When the owner of a breaker presses its test button, this spring must touch a live copper strap and pass about 8 mA at 120 V, then push the button back. It stands in a housing slot 7.3 mm wide; heights count from the slot's floor and depths from its front wall. The slot is 2.1 mm deep up to 4 mm, 1.3 mm deep from there to 5.6 mm, and open to the rear above. The button's stem, 9 mm wide and 1.4 mm thick, pushes at height 11.7 mm, starting from depth 0.25 mm and moving 1.6 mm. The strap's end, 7 mm wide, waits at depth 2.4 mm between heights 14.2 and 15.7 mm. A thin lead arrives through the floor. Yearly need: 300,000, each pressed about once a month.

One piece has to be contact, return spring and terminal. Phosphor bronze conducts, springs and takes solder. It is blanked from 0.2 mm strip and formed on a multi-slide.

The leaf is 7 mm wide and rises to 15.6 mm, so its tip overlaps the strap's end. The stem pushes 11.5 mm above the bend, where the leaf alone would give about 1 N per mm (3EI/L³ with E = 110 GPa). The foot and the short rear leg bend too, which leaves about 0.6 N per mm. At rest the stem already holds it back 0.2 mm, which keeps the button forward.

The tip moves about 1.5 times as far as the stem. It closes its 2.1 mm gap after some 1.2 mm of stroke, and the leaf bends to absorb the rest.

At the bottom the strip turns back and up in a short leg that ends at 3.8 mm. The slot narrows just above it, so the spring cannot ride up. The flat foot takes the lead.

The part in OpenSCAD (millimetres):

```openscad
// Test spring. Its tip stands above the button's stem, and gives when it has met the load strap.
// x is depth and y is height: the slot's front wall lies at x = 2.8, its floor at y = 40.9.

$fn = 96;

LEAF_T = 0.2;
STRAP_W = 7;
BUTTON_Z = 55.3;
LEAF_Y = 2.8;
LEAF_Z = 41;

BEND_R = 0.6;  // inner radius
REAR_H = 3.6;

front = LEAF_Y + 0.06 + LEAF_T / 2;
rear = LEAF_Y + 2;
foot = LEAF_Z + LEAF_T / 2;

function arc(centre, r, start, end, steps = $fn / 4) = [
    for (i = [0 : steps])
        let (a = start + (end - start) * i / steps)
            centre + r * [cos(a), sin(a)]
];

// The section of a strip of thickness t, bent at inner radius r into a U with legs of unequal height.
module bent(t, r) {
    front_bend = [front + t / 2 + r, foot + t / 2 + r];
    rear_bend = [rear - t / 2 - r, foot + t / 2 + r];
    front_top = BUTTON_Z + 1.2;
    rear_top = foot + REAR_H;

    polygon(concat(
        [[front - t / 2, front_top]],
        arc(front_bend, r + t, 180, 270),
        arc(rear_bend, r + t, 270, 360),
        [[rear + t / 2, rear_top], [rear - t / 2, rear_top]],
        arc(rear_bend, r, 360, 270),
        arc(front_bend, r, 270, 180),
        [[front + t / 2, front_top]]
    ));
}

module spring() {
    linear_extrude(height = STRAP_W, center = true)
        bent(LEAF_T, BEND_R);
}

spring();
```
